The lowest thing on a toy quadcopter, apart from its skids, is the camera, and this half of its case faces the ground.
- Datum: floor under the craft's centre, y aft, z up, mm. Nothing may hang below z 8.
- The upper half meets it at z 15, with the same outline: a 28 x 28 box about the datum, 21.4 wide forward to y -19.5, about 23.6 wide to y -27, and a head 10.6 wide to y -30.5. Locating holes in it are 1.5 across, at (10, 10) and (-10, -10).
- Two 1.7 x 7 screws with 3.2 heads at (0, -10) and (0, 9) hold both halves to a door whose face is at z 22. The upper half's bosses end at z 19.9.
- Camera board's underside: z 14.2. The board is cut away 6 across round both screws. Lens: 3 across, on the nose at z 15.
- Expect knocks from stones. 100,000 a year.

Knocks come from below, so this half gets 1.2 mm walls in ABS. Its lowest point, under the head, is 10.6 mm above the floor.

The screws are only 7 mm long and must bite in the door above z 22, so their heads can't sit at the case's floor. I sink them in tubes that rise through the case to z 19.9, with the heads seated at 18.9 behind 1 mm of plastic. The tubes meet the upper half's bosses, so the two screws hold the case together and to the door. That leaves about 3.9 mm of each screw above the door's face.

Two ribs, 14 mm long, carry the camera board at z 14.2. Pegs 1.3 mm across and 2.5 mm high line up the halves. Everything draws up or down from the rim, and the cavity's pins core the tubes.

CAD program (CadQuery, mm):

```python
"""Camera bottom."""

import math
import cadquery as cq

CASE_WALL = 1
CLEAR = 2
HEAD_ROOM = 3.5
CAMERA_SPLIT, CAMERA_TOP, CAMERA_NOSE, CAMERA_EYE = 15, 22, -30.5, 3.2
CAMERA_CHEEK, CHEEK_X, BARREL_D, BARREL_Y = (4.2, -27, -19.5, 1.5, 12), 9.7, 5.6, -23.9
CAMERA_BLOCKS = [(10.6, CAMERA_NOSE, -19, 1.2, 10.6), (21.4, -24.4, -8, 2, 12.4), (28, -14, 14, 2.5, 11.4)]
CAMERA_SCREWS, CAMERA_SEAT, CAMERA_WALL = [(0, -10), (0, 9)], 18.9, 1.2  # the bottom half takes the knocks
CAMERA_PEGS = [(10, 10), (-10, -10)]


def lean(degrees, height):
    return abs(height) * math.tan(math.radians(degrees))


def post(spots, d, root, tip, draft=0.8):
    """Round posts, or holes, that are d across at the tip and widen toward the root."""
    wide = d / 2 + lean(draft, tip - root)
    return cq.Workplane("XY", origin=(0, 0, root)).pushPoints(spots).circle(wide).extrude(tip - root, taper=draft)


def peg(spots, d, root, tip, lead=0.3):
    """Straight pegs with a chamfered tip."""
    pegs = cq.Workplane("XY", origin=(0, 0, root)).pushPoints(spots).circle(d / 2).extrude(tip - root)
    return pegs.faces(">Z").edges().chamfer(lead)


def camera_body(inset):
    """Half of the camera's case, below its split: head, neck and box, and the barrel between two cheeks on which the head sits."""
    body = (
        cq.Workplane("YZ", origin=(-CHEEK_X, BARREL_Y, CAMERA_SPLIT))
        .circle(BARREL_D / 2 - inset)
        .extrude(2 * CHEEK_X)
    )
    for x, (width, start, end, r, bottom) in [*[(0, row) for row in CAMERA_BLOCKS], (CHEEK_X, CAMERA_CHEEK), (-CHEEK_X, CAMERA_CHEEK)]:
        height = CAMERA_SPLIT - bottom - inset
        more = lean(1.5, height)
        foot = (
            cq.Sketch()
            .rect(width - 2 * inset, end - start - 2 * inset)
            .vertices()
            .fillet(max(r - inset - more, 0.2) + more)
        )
        down = cq.Plane((x, (start + end) / 2, CAMERA_SPLIT), (1, 0, 0), (0, 0, -1))
        lump = cq.Workplane(down).placeSketch(foot).extrude(height, taper=1.5)
        if not inset:
            lump = lump.faces("<Z").edges().fillet(0.6)
        body = body.union(lump)
    return body


floor = CAMERA_BLOCKS[-1][4]

snout = cq.Workplane("XZ", origin=(0, CAMERA_NOSE + 0.5, CAMERA_SPLIT)).circle(3.7).extrude(1.5, taper=10)
above = cq.Workplane("XY", origin=(0, 0, CAMERA_SPLIT)).box(100, 100, 20, centered=(True, True, False))

# The lens's hole
eye = cq.Workplane("XZ", origin=(0, CAMERA_NOSE, CAMERA_SPLIT)).circle(CAMERA_EYE / 2).extrude(2, both=True)

rib_height = CAMERA_SPLIT - 0.8 - (floor + 0.5)
rib_more = lean(0.8, rib_height)
ribs = (
    cq.Workplane("XY", origin=(0, 0, floor + 0.5))
    .pushPoints([(7, 0), (-7, 0)])
    .rect(CASE_WALL + 2 * rib_more, 14 + 2 * rib_more)
    .extrude(rib_height, taper=0.8)
)

case = (
    camera_body(0)
    .union(snout)
    .cut(above)
    .cut(camera_body(CAMERA_WALL))
    .cut(eye)
    .union(post(CAMERA_SCREWS, HEAD_ROOM + 2 * CASE_WALL, floor + 0.5, CAMERA_SEAT + 1))
    .cut(post(CAMERA_SCREWS, HEAD_ROOM, floor, CAMERA_SEAT))
    .union(post(CAMERA_PEGS, 3.4, floor + 0.5, CAMERA_SPLIT))
    .union(peg(CAMERA_PEGS, 1.3, CAMERA_SPLIT, CAMERA_SPLIT + 2.5))
    .union(ribs)
    .cut(post(CAMERA_SCREWS, CLEAR, CAMERA_SEAT, CAMERA_TOP, 0))
)

result = case
```
